The right front arm of a folding quadcopter is a channel, open below. Close it, and carry a landing leg. Datum: fold axis; x out along the arm, y forward, z up from the knuckle's underside.

- Channel: 9.6 wide about y 5.2, walls 0.9, lower edge at z 0 up to x 19, then z 0.5.
- Motor pod: radius 9.3 at (79.5, 8.4); screw heads reach down to z 2.9.
- The pod's wall is notched for the top of the leg from z 0.5 to 2.6: 11.2 wide, and 5.6 to 12.3 out from the motor's axis, in the leg's direction.
- Two 1.1 mm pilot bores at (83.6, 4.9) and (81.1, 13.6), in bosses ending at z 1.7.
- Inboard of x 19 a fork face passes at z −0.2.
- Ground: z −33.7, under a pad 0.8 thick, 3 × 6.4.
- The leg stands outboard of the motor, turned 16° toward +y, and holds an antenna of 0.6 × 4.4 × 22.

A hard landing puts 12 N on the foot. Make 50,000 yearly.

One moulding can do both jobs, so the leg grows out of the closing strip. Glass-filled PA6 gives the long, thin shape its stiffness. Two mould plates are enough.

The strip is 1.2 mm thick and follows the arm's outline. Two ribs, 0.9 × 1.5 mm, run along the inside of the channel's walls and give the joint area that makes arm and strip a closed box. Inboard, a 7.5 mm wide tongue continues at z 0 to 1.2, clear of the fork.

The leg tapers from 11 × 6.5 mm at the top to 8 × 3.8 at the tip. It is hollow, with 1 mm walls, for the antenna and its lead, and solid in its last 5 mm, where it meets stones.

The 12 N landing load bends the floor between leg and pod. There it is doubled to 2.4 mm, to 1 mm past the motor's axis. Two 3.1 mm wells sink the screw heads.

The part in CadQuery (millimetres):

```python
"""Front leg right."""

import math
import cadquery as cq

THIN = 1.0
DRAFT = 1.0
FAR = 200  # reach of cutting blocks
ST14_CLEAR = 1.6
FRONT_JAW_Z = 33.5
KNUCKLE_H = 10
FORK_PLAY = 0.2
ARM_W = 9.6
ARM_WALL = 0.9
ARM_EDGE = 0.7
POD_R = 9.3
POD_BLEND = 7
STRIP_T = 1.2
TONGUE_X = 8.8
POD_SCREW, POD_WELL_D, POD_WELL_H, POD_BOSS_H = (3, 4.5), 3.1, 1.5, 2.4
FRONT = dict(motor=(79.5, -8.4), beam_y=-5.2, bottom=-0.7, step=19, pod_turn=-16)
LAP = (0.9, 1.5)  # ribs of the closing strip, glued to the arm's walls
GROOVE_XS, GROOVE_W, GROOVE_DEPTH, GROOVE_SLANT = (56.4, 62.6), 0.5, 0.25, 10
LEG_TIP, LEG_KNEE = (0.8, 6.4, 10.2, 8), (FRONT_JAW_Z + FORK_PLAY + FRONT["bottom"] + STRIP_T, 5.7, 12.2, 11)
LEG_CREASE = (36.3, 5.75, 12.15, 10.9)
LEG_EDGE, LEG_HOLLOW_Z = 0.7, 6
LEG_PAD = 1  # the floor is doubled from the leg to this far past the motor's axis


def pod_blend(side):
    """Where the blend between beam and pod touches the beam's edge and the pod."""
    (mx, my), reach = FRONT["motor"], POD_R + POD_BLEND
    edge = FRONT["beam_y"] + side * ARM_W / 2
    dy = edge + side * POD_BLEND - my
    dx = -math.sqrt(reach**2 - dy**2)
    return (mx + dx, edge), (mx + dx * POD_R / reach, my + dy * POD_R / reach)


def arm_plan():
    (mx, my), (low, pod_low), (high, pod_high) = FRONT["motor"], pod_blend(-1), pod_blend(1)
    return (
        cq.Workplane("XY")
        .moveTo(0, low[1])
        .lineTo(*low)
        .tangentArcPoint(pod_low, relative=False)
        .threePointArc((mx + POD_R, my), pod_high)
        .tangentArcPoint(high, relative=False)
        .lineTo(0, high[1])
        .close()
    )


def pod(z):
    """A workplane in the pod's own directions, which follow the leg."""
    turn = math.radians(FRONT["pod_turn"])
    return cq.Workplane(cq.Plane((*FRONT["motor"], z), (math.cos(turn), math.sin(turn), 0), (0, 0, 1)))


def pod_screws(z):
    return pod(z).pushPoints([(POD_SCREW[0], side * POD_SCREW[1]) for side in (1, -1)])


def leg_loft(sections, wall=0):
    sketches = [
        cq.Sketch()
        .rect(outer - inner - 2 * wall, w - 2 * wall)
        .vertices()
        .fillet(0.3 if wall > 0 else LEG_EDGE)
        .moved(cq.Location((((inner + outer) / 2, 0, z))))
        for z, inner, outer, w in sections
    ]
    return (
        cq.Workplane("XY")
        .placeSketch(*sketches)
        .loft(ruled=True)
        .rotate((0, 0, 0), (0, 0, 1), FRONT["pod_turn"])
        .translate((*FRONT["motor"], -FRONT_JAW_Z - FORK_PLAY))
    )


def leg_section(z):
    end = LEG_TIP if z < LEG_KNEE[0] else LEG_CREASE
    return tuple(a + (z - LEG_KNEE[0]) / (end[0] - LEG_KNEE[0]) * (b - a) for a, b in zip(LEG_KNEE, end))


def grooves():
    """The two grooves round a front arm."""
    slant = math.tan(math.radians(GROOVE_SLANT)) * ARM_W
    bands = cq.Workplane("XY", origin=(0, FRONT["beam_y"], -2))
    for x in GROOVE_XS:
        corners = [(x + i * GROOVE_W / 2 + j * slant, j * ARM_W) for i, j in ((-1, -1), (1, -1), (1, 1), (-1, 1))]
        bands = bands.polyline(corners).close()
    keep = (
        cq.Workplane("XY", origin=(0, FRONT["beam_y"], FRONT["bottom"] + GROOVE_DEPTH))
        .rect(FAR, ARM_W - 2 * GROOVE_DEPTH)
        .extrude(KNUCKLE_H + 5)
    )
    return bands.extrude(KNUCKLE_H + 3).cut(keep)


def left_strip():
    """Glued in, it closes the wire channel to a box. Its tongue lies in the fork, and the front one carries the leg."""
    bottom, start, beam_y = FRONT["bottom"], FRONT["step"], FRONT["beam_y"]
    seam, lane = bottom + STRIP_T, ARM_W - 2 * ARM_WALL - 0.3
    strip = (
        arm_plan()
        .extrude(STRIP_T, taper=DRAFT)
        .mirror("XY")
        .translate((0, 0, seam))
        .cut(cq.Workplane("XY").box(start + 0.1, FAR, 6, centered=(False, True, True)))
        .faces("<Z")
        .edges()
        .chamfer(ARM_EDGE)
    )
    strip = strip.cut(grooves())

    strip = strip.union(leg_loft([LEG_TIP, LEG_KNEE, LEG_CREASE]))
    strip = strip.cut(leg_loft([leg_section(LEG_HOLLOW_Z), LEG_CREASE], THIN))

    pad_end, pad_h = LEG_KNEE[1] + THIN / 2, bottom + POD_BOSS_H - seam
    pad = (
        pod(seam)
        .circle(POD_R - ARM_WALL - 0.25)
        .extrude(pad_h)
        .intersect(pod(seam).center((pad_end - LEG_PAD) / 2, 0).rect(pad_end + LEG_PAD, 2 * POD_R).extrude(pad_h))
    )
    strip = strip.union(pad)
    strip = strip.cut(pod(bottom + POD_BOSS_H).center(6, 0).rect(4, 6).extrude(KNUCKLE_H - bottom - POD_BOSS_H))

    tongue = [(TONGUE_X, 0), (start + 2.5, 0), (start + 1.2, STRIP_T), (TONGUE_X, STRIP_T)]
    strip = strip.union(
        cq.Workplane("XZ", origin=(0, beam_y, 0)).polyline(tongue).close().extrude(lane / 2, both=True)
    )

    rib_x = (start + 5, FRONT["motor"][0] - POD_R - 6)
    strip = strip.union(
        cq.Workplane("XY", origin=(sum(rib_x) / 2, beam_y, seam))
        .rarray(1, lane - LAP[0], 1, 2)
        .rect(rib_x[1] - rib_x[0], LAP[0])
        .extrude(LAP[1])
    )

    strip = strip.cut(pod_screws(bottom).circle(POD_WELL_D / 2).extrude(POD_WELL_H, taper=DRAFT))
    return strip.cut(pod_screws(-3).circle(ST14_CLEAR / 2).extrude(7))


result = left_strip().mirror("XZ")
```
